A small servo needs a compound gear for the middle of its train, 100,000 a year. It runs loose on a greased 1.4 mm steel shaft that itself turns slowly with the output. It stands on the shaft's 2.2 mm collar; call that face Z 0. The output gear's underside is at Z 3.55, and 0.15 mm of end play must remain.

On a parallel axis 6.0 mm away are:
- its driver: 9 teeth, module 0.25, 25° pressure angle, shift 0.55, tip radius 1.48, Z -0.35 to 1.4; reduction 38:9. The wheel below this driver has its top at Z -0.35.
- the wheel it drives: 29 teeth, module 0.3, 25°, shift 0.18, tip radius 4.67, Z 1.4 to 3.2; reduction 2.9:1.

The side walls stand 5.25 mm from the shaft, and the nearer end wall 5.2 mm. Tooth load on the driven wheel is 18 N at rated torque and 23 N in a jam.

The wheel gets 38 teeth of module 0.25 and the pinion ten of module 0.3. The wheel's tip radius of 5.01 mm leaves 0.24 mm to the side walls and 0.19 mm to the end wall.

Axial room is tight, because other wheels overlap this one above and below. A 1.05 mm face leaves 0.35 mm to the wheel above, the same gap as below, enough for end play and tilt. The total height of 3.4 mm leaves the 0.15 mm of play under the output gear.

The load calls for PA6-GF30. The pinion's root radius is 1.28 mm and the bore 1.44 mm, so its wall is 0.56 mm.

That thin tube decides the gating. From one gate the melt would climb one side first and leave a weld line down the pinion. Three gates in a ring, 2.9 mm from the axis, bring the melt up evenly and put the weld lines in the wheel's web. Each gate sits in a 0.2 mm dimple.

The model, in build123d:

```python
"""Second gear."""

import math
from build123d import *

CENTRES = 6.0
DECK_TOP = -2.1
THRUST_BOSS = (1.1, 0.2)  # radius and height of the boss under the first gear
STAGE_2 = (0.25, (9, 0.55, 1.48), (38, -0.03, 5.01))
STAGE_3 = (0.3, (10, 0.35, 1.9), (29, 0.18, 4.67))
PRESSURE_ANGLE = 25
BACKLASH = 0.04  # taken off the wheels
ROOT_CLEARANCE = 0.05
BORE_PLAY = 0.04  # the bores are formed by ground core pins
END_PLAY = 0.15  # of each stack of gears and of the output
FACE_GAP = 0.35  # between overlapping wheels: the end play, the tilt of both on their bores, and 0.05 to spare
BORE_CHAMFER = 0.15
GATE_X = 2.9
GEAR_2_GATES = 3  # in a ring, so that the melt closes in the web and rises evenly in the thin pinion
GATE_DIMPLE = (0.8, 0.2)  # radius and depth of the recess that hides a wheel's gate
GEAR_1_FACE = 0.7
GEAR_2_FACE = 1.05
GEAR_3_FACE = 1.8
GEAR_1_H = DECK_TOP + THRUST_BOSS[1]
GEAR_2_H = GEAR_1_H + GEAR_1_FACE + FACE_GAP
GEAR_3_H = GEAR_2_H + GEAR_2_FACE + FACE_GAP
OUTPUT_H = GEAR_3_H + GEAR_3_FACE + FACE_GAP
POT_SHAFT_D = 1.4  # hardened; as the output's lower bearing it takes 515 MPa of bending at the rated load
ON_BASE = (Align.CENTER, Align.CENTER, Align.MIN)


def polar(radius, degrees):
    return radius * math.cos(math.radians(degrees)), radius * math.sin(math.radians(degrees))


def level(height):
    return Plane.XY.offset(height)


def toothed(module, gear, root, backlash, first_tooth):
    """Involute spur gear outline with full round roots, one tooth centred at the angle first_tooth."""
    teeth, shift, tip = gear
    alpha = math.radians(PRESSURE_ANGLE)
    base = module * teeth / 2 * math.cos(alpha)
    foot = max(base, root + 0.4 * module)
    thickness = module * (math.pi / 2 + 2 * shift * math.tan(alpha)) - backlash

    def half_angle(radius):
        roll = math.acos(min(base / radius, 1))
        return math.degrees(thickness / (module * teeth) + math.tan(alpha) - alpha - math.tan(roll) + roll)

    radii = [foot + (tip - foot) * k / 4 for k in range(5)]
    pitch = 360 / teeth
    rising = [polar(r, first_tooth - half_angle(r)) for r in radii]
    falling = [polar(r, first_tooth + half_angle(r)) for r in reversed(radii)]
    with BuildLine() as tooth:
        Spline(rising)
        RadiusArc(rising[-1], falling[0], -tip)
        Spline(falling)
        ThreePointArc(falling[-1], polar(root, first_tooth + pitch / 2), polar(foot, first_tooth + pitch - half_angle(foot)))
    with BuildSketch() as outline:
        make_face([edge.rotate(Axis.Z, k * pitch) for k in range(teeth) for edge in tooth.edges()])
    return outline.sketch


def pinion_outline(stage, toward, centres=CENTRES):
    """The pinion of a stage, a tooth pointing at its wheel."""
    module, pinion, (_, _, wheel_tip) = stage
    return toothed(module, pinion, centres - wheel_tip - ROOT_CLEARANCE, 0, toward)


def wheel_outline(stage, toward, centres=CENTRES):
    """The wheel of a stage, a gap facing its pinion."""
    module, (_, _, pinion_tip), wheel = stage
    return toothed(module, wheel, centres - pinion_tip - ROOT_CLEARANCE, BACKLASH, toward + 180 / wheel[0])


wheel = wheel_outline(STAGE_2, 0)
face = GEAR_2_FACE
pinion = pinion_outline(STAGE_3, 0)
height = OUTPUT_H - GEAR_2_H - END_PLAY
shaft_d = POT_SHAFT_D
gates = GEAR_2_GATES
gate_x = GATE_X

with BuildPart() as gear:
    extrude(wheel, face)
    extrude(level(face) * pinion, height - face)
    bore_r = (shaft_d + BORE_PLAY) / 2
    with Locations(Rot(180, 0, 0)):
        CounterSinkHole(bore_r, bore_r + BORE_CHAMFER, counter_sink_angle=90)
    with PolarLocations(gate_x, gates):
        Cylinder(*GATE_DIMPLE, align=ON_BASE, mode=Mode.SUBTRACT)

result = gear.part
```
